A robot's gripper has two of these fingers, so two are made a year, and each presses on samples and tools with about 120 N when nearly shut and 300 N when wide open. Taking its first pin as datum, with x towards the tip, it hangs on grooved pins, 6 × 24 mm, at (0, 0) and (38, −8). Each pin is held by a link 5 mm thick and 14 wide, in the finger's mid-plane, which comes from behind and below and swings between 15° and 67° from x. Two rubber pads, 28 × 24 × 3 mm, face down from y = −41.3; they lie from x = 62 to 90 and from 98 to 126, and small things must be picked up with the very end. It is used outdoors in sand and dew.

The pads sit 41 mm below the pins and well ahead of them, so the finger is a cranked beam. It is 24 mm thick, as wide as the pads. It is weakest at the second pin, where the links' slot leaves two cheeks about 24 mm deep; 300 N at the very end, 88 mm ahead of that pin, bends them by 26 N m, or about 15 MPa. Sintered PA12 bears about 45, so it is enough.

A slot of 5.5 mm, open at the back and underneath, takes both links and lets them swing. It leaves two cheeks of 9.25 mm. A grip at the very end loads the second pin with 300 × 126 / 38 = 995 N, which is about 9 MPa on the cheeks. The holes are reamed 0.03 mm under 6 mm to grip the pins. Nylon's grip slackens with time, so the pins' grooves bite in one cheek as well.

The outline's corners are rounded by 8 mm, except the lower one at the tip. That stays square, so the front pad is backed right to the end.

The model, in CadQuery:

```python
"""Finger."""

from math import cos, radians, sin
import cadquery as cq

NYLON_TIGHT = 0.03


def sind(angle):
    return sin(radians(angle))


def cosd(angle):
    return cos(radians(angle))


PLATE = 5
CRANK_PIVOT, GUIDE_PIVOT, LINK, LINK_WIDTH, LINK_ANGLE = (177, 29), (215, 21), 60, 14, 49
PIN = 6
LINK_GAP = PLATE + 0.5
JAW = 30
KNUCKLE_PIN = (CRANK_PIVOT[0] + LINK * cosd(LINK_ANGLE), CRANK_PIVOT[1] + LINK * sind(LINK_ANGLE))
PIN_STEP = (GUIDE_PIVOT[0] - CRANK_PIVOT[0], GUIDE_PIVOT[1] - CRANK_PIVOT[1])
FINGER_THICK, PAD_LENGTH, PAD_THICK, PAD_AT, PAD_GROOVE = 24, 28, 3, 310, 8  # two pads a finger, out to its square tip; a handle lies in the groove between them
PAD_BACK = JAW + PAD_THICK - KNUCKLE_PIN[1]
PAD_FROM, FINGER_TIP = (PAD_AT + s * (PAD_GROOVE / 2 + PAD_LENGTH) - KNUCKLE_PIN[0] for s in (-1, 1))
FINGER_OUTLINE = [(-11, 12), (-11, -9), (38, -19), (PAD_FROM - 3, PAD_BACK), (FINGER_TIP, PAD_BACK), (FINGER_TIP, PAD_BACK + 18),
                  (92, PAD_BACK + 25), (46, 4)]  # from its first pin

finger = (
    cq.Workplane("XY")
    .polyline(FINGER_OUTLINE)
    .close()
    .extrude(FINGER_THICK / 2, both=True)
    .edges("|Z")
    .edges("not (>X and <Y)")
    .fillet(8)
    .faces(">Z")
    .workplane(origin=(0, 0, 0))
    .pushPoints([(0, 0), PIN_STEP])
    .hole(PIN - NYLON_TIGHT)
)

# the fork that takes both links
room = LINK_WIDTH / 2 + 1.5
fork = (
    cq.Workplane("XY")
    .polyline([(-20, -40), (PIN_STEP[0] + room, -40), (PIN_STEP[0] + room, PIN_STEP[1] + room - 1), (0, room), (-20, room)])
    .close()
    .extrude(LINK_GAP / 2, both=True)
)

result = finger.cut(fork)
```
